- Where it sits: an upper corner of a bench-standing dust hood, at head and elbow height, so it must have no sharp edge.
- What meets there: two top rails and one upright, mutually at right angles. Measured from the hood's outermost corner point, each begins 30 mm away.
- All three share one hollow section: 30 x 30 mm, walls 2 mm, R20 on the outer edge. Both inner faces have a pane groove 5.6 mm wide and 9 mm deep, centred 11 mm from the outer face, with 2 mm walls inside.
- Fastening points in the members: a 3.4 mm hole in one grooved face for a 2.9 x 9.5 mm tapping screw, 12 mm from the end, 22 mm from the outer face. In the rails that face is the underside; in the upright it is the one toward the left-hand rail, seen from outside the hood.
- The 22.5 kg hood may be lifted by two opposite top corners: 110 N each.
- 240 a year, without mould costs. Painted white like the rails.

The three members have R20 edges that run together here. I round all three outer edges of a 30 mm cube to R20, so the surfaces flow into each other and nothing sharp is left. Printing in PA12 powder makes this shape, and the slotted spigots, without tooling.

The three spigots share one outline. Each is 25 mm long and fits inside the section with 0.2 mm of clearance, including the slots for both grooves. They reach well past the screws at 12 mm, so the frame can't rack on the screws alone.

The inside is hollowed to 2.5 mm walls. Its cavities join and open at the spigots' ends, where the powder leaves.

Only the screw needs more depth. The spigot's inner limb, 11.8 mm square, is left solid as its boss, and a 2.3 mm pilot hole gives it about 5 mm of full thread. Lifting then presses 110 / (2.9 x 5) = 8 N/mm² on the plastic.

The model, in CadQuery:

```python
"""Top corner."""

import cadquery as cq

CORE = {2.9: 2.3}
MEMBER, MEMBER_ROUND, MEMBER_WALL = 30, 20, 2
GROOVE_AT, GROOVE_WIDE, GROOVE_DEEP = 11, 5.6, 9
SPIGOT, SPIGOT_PLAY, SPIGOT_SCREW = 25, 0.2, (22, 12)  # the screw: from the outer face, from the member's end
CORNER_WALL, SCREW_BOSS = 2.5, (10, 14)  # the corners are hollow, and open through their spigots


def member_outline(inset):
    """The outline of a hood member about its outer corner, drawn in by inset."""
    size = MEMBER - 2 * inset
    wide, deep = GROOVE_WIDE + 2 * inset, 2 * (GROOVE_DEEP + inset)
    return (
        cq.Sketch()
        .push([(MEMBER / 2, MEMBER / 2)])
        .rect(size, size)
        .reset()
        .vertices("<X and <Y")
        .fillet(MEMBER_ROUND - inset)
        .reset()
        .push([(GROOVE_AT, MEMBER)])
        .rect(wide, deep, mode="s")
        .reset()
        .push([(MEMBER, GROOVE_AT)])
        .rect(deep, wide, mode="s")
        .reset()
    )


def spigot(body, plane, way):
    """Adds a corner's hollow spigot along the normal of a plane, with the boss and pilot for its screw."""
    inset = MEMBER_WALL + SPIGOT_PLAY
    outside = cq.Workplane(plane).placeSketch(member_outline(inset)).extrude(way * SPIGOT)
    core = (
        member_outline(inset + CORNER_WALL)
        .push([(SPIGOT_SCREW[0], MEMBER)])
        .rect(SCREW_BOSS[0], 2 * SCREW_BOSS[1], mode="s")
        .reset()
    )
    hollow = (
        cq.Workplane(plane)
        .workplane(offset=way * SPIGOT)
        .placeSketch(core)
        .extrude(-way * (SPIGOT + 2 * CORNER_WALL))
    )
    screw = plane.toWorldCoords((SPIGOT_SCREW[0], MEMBER, way * SPIGOT_SCREW[1]))
    pilot = cq.Workplane(cq.Plane(screw, plane.xDir, plane.yDir)).circle(CORE[2.9] / 2).extrude(-12)
    return body.union(outside).cut(hollow).cut(pilot)


def corner_body(inset):
    """A corner's block, rounded like the members that meet in it."""
    size = MEMBER - 2 * inset
    return (
        cq.Workplane("XY")
        .box(size, size, size, centered=False)
        .translate((inset, inset, inset - MEMBER))
        .edges("(<X and <Y) or (<X and >Z) or (<Y and >Z)")
        .fillet(MEMBER_ROUND - inset)
    )


corner = corner_body(0).cut(corner_body(CORNER_WALL))
corner = spigot(corner, cq.Plane((MEMBER, 0, 0), (0, 1, 0), (-1, 0, 0)), -1)
corner = spigot(corner, cq.Plane((0, MEMBER, 0), (1, 0, 0), (0, 1, 0)), 1)
corner = spigot(corner, cq.Plane((0, 0, -MEMBER), (1, 0, 0), (0, 0, 1)), -1)

result = corner
```
